When a robot vacuum's fan stops, dust must not fall back out of its container through the inlet. We need a non-return closure there. The inlet is a slot in a level floor inside the container, 50 mm wide and 11 mm long at its middle. From the slot's centre, the front wall is 14 mm ahead, the floor ends in a step 16 mm behind, and the side walls are 57 mm away. About 25 mm of height is free above. Air comes up through the slot; the fan gives 600 to 800 Pa in all, and the closure should lift clearly at 50 Pa. It closes by itself, thousands of times, among fluff and grit. The container is clear polycarbonate and may be rinsed. One per robot, 50,000 a year.

A hinged plate would need a pin that fluff can jam. A thin film that bends needs none, so I use PET film, 0.05 mm thick, cut on a steel-rule die.

It measures 54 x 19.5 mm and overlaps the slot by 2 mm at the sides and back. In front, a strip 5 mm wide is for glue; it ends 1.5 mm ahead of the slot, and there the film bends.

Stiffness decides the thickness. At 4 GPa, a millimetre of width has a bending stiffness of 4,000 x 0.05³ / 12 = 0.042 N mm. Under 50 Pa over 12.5 mm, the back edge rises by about 4 mm. Film of 0.1 mm would be eight times as stiff and rise only half a millimetre.

The corners are rounded to 2 mm, so that they don't lift or catch fluff.

The part in CadQuery (millimetres):

```python
"""Flap. Thin film, glued along its front edge: 50 Pa of suction lift it."""

import cadquery as cq

INLET = (50, 11, 4)
FLAP_T, FLAP_HINGE = 0.05, -INLET[1] / 2 - 1.5

x0, x1 = -INLET[0] / 2 - 2, INLET[0] / 2 + 2
y0, y1 = FLAP_HINGE - 5, INLET[1] / 2 + 2

flap = (
    cq.Workplane("XY")
    .center((x0 + x1) / 2, (y0 + y1) / 2)
    .rect(x1 - x0, y1 - y0)
    .extrude(FLAP_T)
    .edges("|Z")
    .fillet(2)
)

result = flap
```
